A cam drives the delivering piston of a liquid pump at up to 160 rpm: 8 mm forward in half a turn, starting and ending at rest, and back in the other half, while a partner cam, designed to match, evens out the flow. It sits on a 12 mm shaft with a key 4 mm wide and 8 mm long, round-ended, that stands 1.5 mm proud, and pushes a roller of 16 mm diameter and 7 mm width whose centre is 27 mm from the shaft's axis at mid stroke; the roller's fork straddles the cam with a gap of 8.4 mm. The roller presses with up to 340 N, from liquid at 350 bar and a return spring, and 1,600 cams are needed a year.

The piston's speed follows 1 − cos 2a over the half turn, so it starts and stops without a jolt. Its steepest rise is 2 × 8 / π = 5.1 mm per radian. At 27 mm that leans the push by only 10.7°, which keeps the side load on the piston's guide to 340 N × tan 10.7° = 64 N, and the torque stays at 340 N × 5.1 mm = 1.7 N m.

The roller's centre runs between 23 and 31 mm from the axis, so the track lies between 15 and 23 mm and leaves 9 mm of steel round the bore. Line contact over 7 mm gives about 0.6 GPa. Soft steel would wear under that for millions of turns, hence 16MnCr5, case-hardened.

The keyway is broached and the track finished by milling while soft; the 12.02 mm bore is ground after hardening. The key's straight 4 mm carry about 45 MPa. At 8 mm thick, the cam has 0.2 mm of room on each side in the fork.

CAD program (build123d, mm):

```python
"""Primary cam.  the track is finished on the mill before it is hardened"""

import math
from build123d import *

X, Y, Z = Vector(1, 0, 0), Vector(0, 1, 0), Vector(0, 0, 1)
ORIGIN = (0, 0, 0)
STROKE = 8
CAM_PITCH_R = 27
CAM_T = 8
CAMSHAFT_D = 12
KEY = 4
KEYWAY = 1.8
CAM_PLAY = 0.02
ROLLER_D = 16


def seat(at, way=Z, across=None):
    """A place whose z points along way."""
    way = Vector(way)
    return Plane(at, x_dir=across or (Y if abs(way.X) > 0.9 else X), z_dir=way).location


def polar(r, angle, z=0, at=(0, 0)):
    return at[0] + r * math.cos(math.radians(angle)), at[1] + r * math.sin(math.radians(angle)), z


def block(x0, x1, y0, y1, z0, z1, mode=Mode.ADD):
    with Locations(((x0 + x1) / 2, (y0 + y1) / 2, (z0 + z1) / 2)):
        Box(abs(x1 - x0), abs(y1 - y0), abs(z1 - z0), mode=mode)


def pins(points, way, d, length, mode=Mode.ADD):
    with Locations(*[seat(p, way) for p in points]):
        Cylinder(d / 2, length, align=(Align.CENTER, Align.CENTER, Align.MIN), mode=mode)


def holes(points, way, d, depth):
    pins(points, way, d, depth, Mode.SUBTRACT)


def cam_lift(primary, turn):
    """A piston's advance from mid stroke. The primary delivers for half a turn; the secondary takes up its surplus, so that the sum is an even flow."""
    a = math.radians((turn + 90) % 360)
    delivered = STROKE / math.pi * (a - math.sin(2 * a) / 2)
    if primary:
        return min(delivered, 2 * STROKE - delivered) - STROKE / 2
    return STROKE * a / (2 * math.pi) - min(delivered, STROKE) + STROKE / 4


primary = True

centre = lambda turn: Vector(polar(CAM_PITCH_R + cam_lift(primary, -turn), turn))
with BuildPart() as cam:
    with BuildSketch():
        with BuildLine():
            Spline(*[centre(a) + Z.cross(centre(a + 0.1) - centre(a - 0.1)).normalized() * ROLLER_D / 2 for a in range(0, 360, 5)], periodic=True)
        make_face()
    extrude(amount=CAM_T, dir=Z)
    holes([ORIGIN], Z, CAMSHAFT_D + CAM_PLAY, CAM_T)
    block(0, CAMSHAFT_D / 2 + KEYWAY, -KEY / 2, KEY / 2, 0, CAM_T, Mode.SUBTRACT)

result = cam.part
```
